- Carries rotor, brake hub and encoder of a 2000 rpm servo motor, and drives a belt or coupling.
- Datum: mounting face; z rearward.
- Drive end: 35 h6 from z −76 to −4.5, no key, M8 pull thread.
- Seal lip, bore 40, between z −3.5 and 6.5.
- Bearing 40 × 18 from z 11, with a circlip in front.
- Brake hub, bore 48, z 38 to 70; key 8 × 7 × 28; circlip in front.
- Casting's bore 56.6 at z 77 to 83, to be nearly closed.
- Rotor core, bore 50.1, z 100 to 167; key 8 × 7 × 63; shrunk rings, 8 wide, at both ends.
- Bearing 30 × 16 from z 184.
- Rear casting's bore 26 at z 203 to 208, also to be nearly closed.
- Encoder: 9.25 cone, 1:10, with M5 screw; shaft ends at z 212.
- Loads: 43 N m; 1,500 N across at z −38.
- Made 1,500 times a year.

Everything must slide on from one end or the other, so the diameters climb from both ends to a 56 mm collar at z 70 to 92. Hub and front ring stop against it, and it leaves a 0.3 mm gap in the casting's bore.

C45 is turned from bar and its keyways are milled. The seal's track is induction hardened against the lip, and all seats are ground between centres, so they run true to each other.

The track is 39.9 mm, so the front bearing passes over it freely and is pressed only on its own seat. That seat ends at a 48 mm shoulder, which with the circlip fixes the bearing.

Bending is sharpest at this circlip's groove, 37.5 mm across: 1,500 N × 49 mm gives 14 MPa, low for C45 even with a sharp notch. A 37 mm neck gives the rear bearing its shoulder.

The model, in FreeCAD:

```python
"""Shaft."""

import FreeCAD as App
import Part
from FreeCAD import Vector
from math import radians, sqrt, tan

PILOT_H = 3.5
HOUSING_L = 70
FRONT_L = 33
STACK_L = 61
FRONT_Z = HOUSING_L
STACK_Z = FRONT_Z + FRONT_L
LEAD_IN, ROOT = 0.5, 0.5                # chamfers, and the radius in a turned corner
PITCH = {3: 0.5, 4: 0.7, 5: 0.8, 6: 1, 8: 1.25}
SHAFT_D, SHAFT_OUT, SHAFT_TAP, SHAFT_TAP_DEPTH = 35, 76, 8, 19                # plain shaft end, h6, with a tapped centre hole
FRONT_BEARING, FRONT_BEARING_Z = (40, 80, 18), 11                             # 6208
REAR_BEARING, REAR_BEARING_Z = (30, 62, 16), 184                              # 6206
TRACK_D, SHOULDER_Z = 39.9, -PILOT_H - 1                                      # a hub that is pushed home stays clear of pilot and seal
BEARING_GRIP = 0.011                                                          # seats k5
STUB_D = 25
CLIP_GROOVE = 1.85
CLIP_DEPTH = 1.25
HUB_SEAT_D, COLLAR_D, CORE_SEAT_D, NECK_D, SHAFT_END = 48, 56, 50, 37, 212
KEY_W = 8
KEY_H = 7
KEY_SINK = 4
HUB_KEY_L, CORE_KEY_L = 28, 63
RETAINER_Z = FRONT_BEARING_Z + FRONT_BEARING[2]
REGISTER_L = 3
CORE_Z, CORE_L = STACK_Z - REGISTER_L, STACK_L + 2 * REGISTER_L
CORE_END = CORE_Z + CORE_L
RING_T = 8
HUB_Z = 38
HUB_L = 32
HUB_PLAY = 0.03
TAPER_D = 9.25
TAPER = 1 / 10
TAPER_DEPTH = 10
DRAW_DEPTH = 21


def box_corners(x0, y0, x1, y1):
    return [(x0, y0), (x1, y0), (x1, y1), (x0, y1)]


def figure(corners):
    """A face in the XZ plane through (x, z) corners; a third number rounds that corner, which must be square."""
    points = [Vector(c[0], 0, c[1]) for c in corners]
    runs = []
    for i, corner in enumerate(corners):
        point = points[i]
        if len(corner) > 2:
            radius = corner[2]
            back = (points[i - 1] - point).normalize() * radius
            ahead = (points[(i + 1) % len(points)] - point).normalize() * radius
            runs.append([point + back, point + (back + ahead) * (1 - 1 / sqrt(2)), point + ahead])
        else:
            runs.append([point])
    edges = []
    for i, run in enumerate(runs):
        if len(run) > 1:
            edges.append(Part.Arc(*run).toShape())
        edges.append(Part.LineSegment(run[-1], runs[(i + 1) % len(runs)][0]).toShape())
    return Part.Face(Part.Wire(edges))


def turned(corners):
    """A (radius, z) profile revolved about z."""
    return figure(corners).revolve(Vector(0, 0, 0), Vector(0, 0, 1), 360)


def tap_drill(size):
    return round(size - PITCH[size] + 0.001, 1)


def tapped(size, depth):
    """A blind thread at its major diameter; the tap drill goes three pitches deeper."""
    core, end = tap_drill(size) / 2, depth + 3 * PITCH[size]
    return turned([(0, 0), (size / 2, 0), (size / 2, -depth), (core, -depth), (core, -end), (0, -end - 0.36 * core)])


def rearward(z):
    """The place on a face that looks to the rear."""
    return App.Placement(Vector(0, 0, z), App.Rotation())


def forward(z):
    """The place on a face that looks to the front."""
    return App.Placement(Vector(0, 0, z), App.Rotation(Vector(1, 0, 0), 180))


HUB_CLIP_Z, BEARING_CLIP_Z = HUB_Z - CLIP_GROOVE, FRONT_BEARING_Z - CLIP_GROOVE
KEYWAYS = [(HUB_Z + HUB_L / 2, HUB_KEY_L, HUB_SEAT_D), (CORE_Z + CORE_L / 2, CORE_KEY_L, CORE_SEAT_D)]
CLIP_GROOVES = [(BEARING_CLIP_Z, FRONT_BEARING[0]), (HUB_CLIP_Z, HUB_SEAT_D)]


def shaft_profile(stock=0):
    """The front half up to the collar, and the rear half up to it, each from its end; stock is left on what is ground."""
    def steps(rows, way):
        points = []
        for diameter, start, end, edge, root in rows:
            points += [(diameter / 2 - edge, start), (diameter / 2, start + way * edge), (diameter / 2, end, root)]
        return points
    more = 2 * stock
    front = steps([(SHAFT_D + more, -SHAFT_OUT, SHOULDER_Z, 1, 1), (TRACK_D + more, SHOULDER_Z, BEARING_CLIP_Z + 0.4, LEAD_IN, 0)], 1)
    seat = (FRONT_BEARING[0] + BEARING_GRIP) / 2 + stock
    front += [(seat, BEARING_CLIP_Z + 1.4), (seat, RETAINER_Z, 0.8)]
    front += steps([(HUB_SEAT_D - HUB_PLAY + more, RETAINER_Z, HUB_Z + HUB_L, LEAD_IN, ROOT)], 1) + [(COLLAR_D / 2 - LEAD_IN, HUB_Z + HUB_L), (COLLAR_D / 2, HUB_Z + HUB_L + LEAD_IN)]
    bearing_end, collar_end, core_end = REAR_BEARING_Z + REAR_BEARING[2], CORE_Z - RING_T, CORE_END + RING_T + 1
    rear = steps([(STUB_D, SHAFT_END, bearing_end, 1, 0.8), (REAR_BEARING[0] + BEARING_GRIP + more, bearing_end, REAR_BEARING_Z, LEAD_IN, 0.8),
                  (NECK_D, REAR_BEARING_Z, core_end, LEAD_IN, 2), (CORE_SEAT_D + more, core_end, collar_end, 1, ROOT)], -1)
    rear += [(COLLAR_D / 2 - LEAD_IN, collar_end), (COLLAR_D / 2, collar_end - LEAD_IN)]
    return [[p if len(p) > 2 and p[2] else p[:2] for p in half] for half in (front, rear)]


def taper_profile(depth):
    """The encoder's cone, from the shaft's end inward."""
    return [(TAPER_D / 2, 0), ((TAPER_D - TAPER * depth) / 2, -depth)]


def keyway(z, long, diameter):
    """A round-ended slot along z, cut in from the +y side."""
    y, r = diameter / 2 - KEY_SINK, KEY_W / 2
    z0, z1 = z - long / 2 + r, z + long / 2 - r
    outline = Part.Wire([
        Part.LineSegment(Vector(-r, y, z0), Vector(-r, y, z1)).toShape(),
        Part.Arc(Vector(-r, y, z1), Vector(0, y, z1 + r), Vector(r, y, z1)).toShape(),
        Part.LineSegment(Vector(r, y, z1), Vector(r, y, z0)).toShape(),
        Part.Arc(Vector(r, y, z0), Vector(0, y, z0 - r), Vector(-r, y, z0)).toShape(),
    ])
    return Part.Face(outline).extrude(Vector(0, KEY_H, 0))


front, rear = shaft_profile()
part = turned([(0, -SHAFT_OUT), *front, *rear[::-1], (0, SHAFT_END)])
for z, diameter in CLIP_GROOVES:
    part = part.cut(turned(box_corners(diameter / 2 - CLIP_DEPTH, z, diameter / 2 + 1, z + CLIP_GROOVE)))
for z, long, diameter in KEYWAYS:
    part = part.cut(keyway(z, long, diameter))
for tool in (tapped(SHAFT_TAP, SHAFT_TAP_DEPTH),
             turned([(0, 0), (5, 0), (0, -5 / tan(radians(30)))])):
    part = part.cut(tool.transformed(forward(-SHAFT_OUT).toMatrix()))
for tool in (tapped(5, DRAW_DEPTH),
             turned([(0, 0), *taper_profile(TAPER_DEPTH), (0, -TAPER_DEPTH)]),
             turned([(0, 0), (5.5, 0), (0, -5.5 / tan(radians(30)))])):
    part = part.cut(tool.transformed(rearward(SHAFT_END).toMatrix()))

result = part
Part.show(result)
```
